At the top of a small 5.8 GHz aerial, three copper wires have to be joined to the inner conductor of a coaxial cable. The conductor is 0.55 mm thick, stands upright on the axis and ends 4.0 mm above the insulating disc, 4.8 mm across, that this piece rests on. The wires are 0.8 mm thick and arrive level, 120 degrees apart, 2.4 mm above the disc. Each should be held in place while it is soldered. The piece must not touch the cable's outer shield below the disc. It rides on a racing quadcopter that lands upside down now and then, and we build 2,000 aerials a year.

The joint is soldered, so the hub should take solder readily and cut cleanly at a very small size. C360 brass does both. It is turned from bar, with three cross holes drilled afterwards.

The hub is 4.8 mm across, the same as the disc under it, and 4 mm high, so the conductor ends flush with the top where the solder can be seen. The bore is 0.6 mm, which leaves a thin even gap round the 0.55 mm conductor for solder to creep into. The three radial holes are 0.85 mm for 0.8 mm wire. They sit 2.4 mm up and run in to the bore, so each wire has up to 2.1 mm of wall to hold it straight before it is soldered. The outer edges are broken by 0.2 mm.

The model, in CadQuery:

```python
"""Upper hub."""

import cadquery as cq

EDGE_BREAK = 0.2
CORE_D = 0.55
HUB_D, LOWER_HUB_H, INSULATOR_T, UPPER_HUB_H = 4.8, 4.4, 0.8, 4
LOBE_HOLE = 0.85
LOBE_HIGH_Z = 7.6
UPPER_HOLE_Z = LOBE_HIGH_Z - LOWER_HUB_H - INSULATOR_T
LOBE_ANGLES = (16, 136, 256)

height = UPPER_HUB_H
bore = CORE_D + 0.05
hole_z = UPPER_HOLE_Z

part = (
    cq.Workplane("XY")
    .circle(HUB_D / 2)
    .extrude(height)
    .edges("%CIRCLE")
    .chamfer(EDGE_BREAK)
    .faces(">Z")
    .workplane()
    .hole(bore)
)

lobe_hole = cq.Workplane("YZ", origin=(0, 0, hole_z)).circle(LOBE_HOLE / 2).extrude(HUB_D)
for i in range(len(LOBE_ANGLES)):
    part = part.cut(lobe_hole.rotate((0, 0, 0), (0, 0, 1), i * 360 / len(LOBE_ANGLES)))

result = part
```
